- Upright of a free-standing operator console. All its cables run inside.
- Datum: post axis and floor.
- Welded to a foot plate whose top is 8 mm up, and to a console housing whose underside is 905 mm up, with a 40 mm cable hole on the axis.
- Side away from the operator: a conduit connector with a 25 mm bore, 125 mm up, on two M4 screws 56 mm apart, one above the other. Its flange is 48 mm wide.
- Same side, 45 mm up: two 5 mm pedal leads, through a 20 mm bush.
- An operator may lean on the console's top edge, 1,260 mm up, with 300 N.
- Wet floor. One per machine, 40 a year.

The post has to be a closed duct, wide enough for a 48 mm connector flange on a flat side. Square tube of 60 × 60 × 4 mm does both. Its 52 mm inside is wider than the 40 mm hole above, so cables pass straight up.

Leaning gives 300 × 1.135 = 340 N m at the connector's hole. With 25 mm cut out of one wall the section modulus is still about 10,700 mm³, so the stress is 32 MPa. The lower hole is smaller but carries a little more moment, and comes out the same. S235 has ample reserve.

The tube is sawn to 897 mm, square at both ends for welding. Everything else is cut from one side in one clamping: the 25 mm and 20 mm holes, two M4 threads that hold in the 4 mm wall, and a drain notch, with a 10 mm end mill run in from the lower end. No nuts are needed inside, where nobody could reach them.

Without a drain, water splashed in through the pedal leads' bush would stand on the foot plate, up to 27 mm deep before it reaches the edge of that hole, and rust the tube from within. So the notch, 10 mm wide and 8 mm high, lies in the middle of the same wall's lower end, and the weld stops at either side of it. The moment there is 300 × 1.252 = 376 N m and the section modulus about 13,200 mm³, so the stress is 28 MPa, below that at the connector's hole.

The part in FreeCAD (millimetres):

```python
"""Console post."""

import FreeCAD as App
import Part
from FreeCAD import Vector

PLATE_8 = 7.94
CONNECTOR_PITCH, CONNECTOR_HOLE = 56, 25
POST, POST_WALL, POST_CORNER, POST_PORT_Z = 60, 4, 6, 125
CONSOLE_LOW = 905
PEDAL_PORT = 20
PEDAL_PORT_Z = 45
DRAIN_W, DRAIN_H = 10, 8  # a notch at the foot; the weld stops at either side of it
OUT = Vector(1, 0, 0)


def pair(pitch, middle=0):
    return (middle - pitch / 2, middle + pitch / 2)


def bore(places, d, depth):
    return [Part.makeCylinder(d / 2, depth, p - OUT * depth, OUT) for p in places]


POST_SPOTS = [Vector(POST / 2, 0, z) for z in pair(CONNECTOR_PITCH, POST_PORT_Z)]


def rounded_bar(w, h, corner, z, length):
    bar = Part.makeBox(w, h, length, Vector(-w / 2, -h / 2, z))
    upright = [e for e in bar.Edges if e.BoundBox.ZLength > length / 2]
    return bar.makeFillet(corner, upright)


def tube(w, h, wall, corner, z, length):
    outer = rounded_bar(w, h, corner, z, length)
    inner = rounded_bar(w - 2 * wall, h - 2 * wall, corner - wall, z, length)
    return outer.cut(inner)


post = tube(POST, POST, POST_WALL, POST_CORNER, PLATE_8, CONSOLE_LOW - PLATE_8)

cuts = bore([Vector(POST / 2, 0, POST_PORT_Z)], CONNECTOR_HOLE, POST_WALL)
cuts += bore([Vector(POST / 2, 0, PEDAL_PORT_Z)], PEDAL_PORT, POST_WALL)
cuts += bore(POST_SPOTS, 4, POST_WALL)

# the drain: a round-topped notch, open at the foot of the wall
x, r = POST / 2, DRAIN_W / 2
low, spring = PLATE_8 - DRAIN_H, PLATE_8 + DRAIN_H - r
drain = Part.Wire([
    Part.LineSegment(Vector(x, -r, low), Vector(x, r, low)).toShape(),
    Part.LineSegment(Vector(x, r, low), Vector(x, r, spring)).toShape(),
    Part.Arc(Vector(x, r, spring), Vector(x, 0, spring + r), Vector(x, -r, spring)).toShape(),
    Part.LineSegment(Vector(x, -r, spring), Vector(x, -r, low)).toShape(),
])
cuts.append(Part.Face(drain).extrude(OUT * -POST_WALL))

for tool in cuts:
    post = post.cut(tool)

result = post.removeSplitter()
Part.show(result)
```
